- Passes wing bending from the joiner tube of a detachable drone wing to the panel's own spar. One in each panel, 240 a year.
- Datum: joiner axis, y aft. The rib stands square to the span, 96 mm outboard of the wing joint.
- The joiner is a 12 mm carbon tube that ends 400 mm from the aircraft's centreline; the joint is at 300.
- The spar is a 10 mm carbon tube, 45 mm aft at the same height, swept back 16.3°.
- The skins enclose a 12% thick section of 208 mm chord that starts 58 mm ahead of the datum. A seam strip fills the first 10 mm inside the nose.
- The root rib, 93.5 mm inboard, takes the other end of the joiner's couple. At 4 g the panel bends with 22 N m at the joint.
- The servo lead's socket, 10.4 x 4.4 mm, must pass about 27 mm ahead of the datum.

The couple over 93.5 mm puts about 240 N on the joiner's end, and this rib has to carry it 45 mm across to the spar. I keep the wood solid between the two holes, some 33 mm. Even if the rib took the full 240 N x 45 mm = 10.8 N m there, 6 mm of plywood about 22 mm high would see only 22 MPa.

Birch plywood, laser-cut and varnished, suits a flat part with fibres both ways, and it glues well to carbon and skins. The 6 mm thickness also spreads the joiner's load: 240 N over 12 x 6 mm is 3.3 MPa.

The joiner's hole is 12.3 mm. The spar crosses at an angle, so its hole is a slot about 12.4 x 10.2 mm. A 16 x 8 mm slot ahead of the joiner passes the servo lead's socket. The nose is cut back behind the seam strip. There is a further 40 x 6 mm slot toward the tail.

The part in CadQuery (millimetres):

```python
"""Joiner rib. Takes the joiner's end, and is solid from there to the spar; the servo lead's socket passes its slot.

Drawn with x aft and y up from the chord; the joiner's axis lies at x = -25, y = 0.5."""

import math
import cadquery as cq

CHORD_Z = 174  # chord plane of the centre wing, and parting of the two centre shells
BOND = 0.16  # line of methacrylate adhesive between two shells, and between a shell and its ribs
SEAM_LAP = 10
SEAM_X = 300
SEAM_LE, SEAM_TE = -122, 97
LE_SWEEP, TE_SWEEP, TE_SWEEP_INNER, DIHEDRAL = 22.3, 16.4, 12.5, 1.5
THICKNESS, CAMBER, REFLEX_AT = 0.12, 0.018, 0.85  # reflexed section; the camber runs out toward the tip as washout
TE_RADIUS = 0.7  # of the mould's trailing edge
SKIN_WALL = 0.9
FIN_STATION = 584
SPAR_Z = 177
MAIN_SPAR_Y = -25
JOINER_D = 12
PANEL_SPAR_D = 10
PANEL_SPAR_Y = -8
PANEL_SPAR_UP = 0.5
PANEL_SPAR_SWEEP = 16.3
PLY, THIN_PLY, THICK_PLY, SLOT_PLAY = 3, 2, 6, 0.2
PANEL_RIBS, PANEL_RIB_THICK = (2.5, 60, 96), (PLY, THIN_PLY, THICK_PLY)


def tan(degrees):
    return math.tan(math.radians(degrees))


def cos(degrees):
    return math.cos(math.radians(degrees))


def crossing(f, inside, outside):
    """Where f turns from negative to positive."""
    while abs(outside - inside) > 0.0005:
        middle = (inside + outside) / 2
        inside, outside = (middle, outside) if f(middle) < 0 else (inside, middle)
    return (inside + outside) / 2


def wing_edges(x):
    """Leading and trailing edge at x from the middle."""
    out = x - SEAM_X
    return SEAM_LE + out * tan(LE_SWEEP), SEAM_TE + out * tan(TE_SWEEP if out > 0 else TE_SWEEP_INNER)


def foil(y, z, lead, trail, thickness, camber, wall):
    """How far a point lies outside an aerofoil's mould, which is one wall under its outside; z counts from the chord."""
    lead, trail, k = lead + wall, trail - wall - TE_RADIUS, 2.6 * (thickness * (trail - lead) / 2 - wall)
    u = min((y - lead) / (trail - lead), 1)
    v = max(u, 0)
    off = math.hypot(z - 9.6 * camber * (trail - lead) * v * (1 - v) * (REFLEX_AT - v), max(y - trail, 0))
    square = (k * k * (1 - v) ** 2 + TE_RADIUS**2) * u  # of the half thickness
    nose = k * k * (1 - v) * (1 - 3 * v) / (trail - lead) / 2
    return (off * off - square) / (math.hypot(off, nose) + math.sqrt(max(square, 0) + nose * nose))


def wing_mould(x, y, z, wall):
    return foil(y, z, *wing_edges(x), THICKNESS, CAMBER * min(1, 1 - (x - SEAM_X) / FIN_STATION), wall)


def panel_mould(x, y, z):
    return wing_mould(SEAM_X + x, y, z, SKIN_WALL)


def rib_runs(mould, x, thick, middle, nose):
    """Upper and lower run of a rib's outline (y, z) that clears the skins on both of its faces; mould(x, y, z) counts z from the chord."""
    def outside(y, z):
        return max(mould(x + way * thick / 2, y, z) for way in (-1, 1)) + BOND
    tail = crossing(lambda y: max(outside(y, 2), outside(y, -2)), middle, middle + 200)
    ys = [nose + (tail - nose) * (k / 19) ** 1.8 for k in range(20)]
    return [[(y, crossing(lambda z: outside(y, z), 0, 40 * side)) for y in ys[::side]] for side in (1, -1)]


def spar_y(x):
    return PANEL_SPAR_Y + x * tan(PANEL_SPAR_SWEEP)


SPAR_UP = SPAR_Z - CHORD_Z
SERVO_WAY = [(-62, 2.5), (-52, 2)]  # y, z of the servo's lead in the second and third rib
number = 2

x, thick = PANEL_RIBS[number], PANEL_RIB_THICK[number]
sink = x * tan(DIHEDRAL)  # the joiners are level
spar_long = PANEL_SPAR_D / cos(PANEL_SPAR_SWEEP) + thick * tan(PANEL_SPAR_SWEEP) + SLOT_PLAY
front = wing_edges(SEAM_X + x + thick / 2)[0] + SKIN_WALL + SEAM_LAP + 0.5  # behind the joining strip
upper, lower = rib_runs(panel_mould, x, thick, spar_y(x), front)

result = (
    cq.Workplane("XY")
    .spline(upper)
    .lineTo(*lower[0])
    .spline(lower)
    .close()
    .moveTo(MAIN_SPAR_Y, SPAR_UP - sink)
    .circle((JOINER_D + 0.3) / 2)
    .moveTo(spar_y(x), PANEL_SPAR_UP)
    .slot2D(spar_long, PANEL_SPAR_D + SLOT_PLAY)
    .moveTo(*SERVO_WAY[1])
    .slot2D(16, 8)
    .moveTo(62, 0.5)
    .slot2D(40, 6)
    .extrude(thick / 2, both=True)
)
```
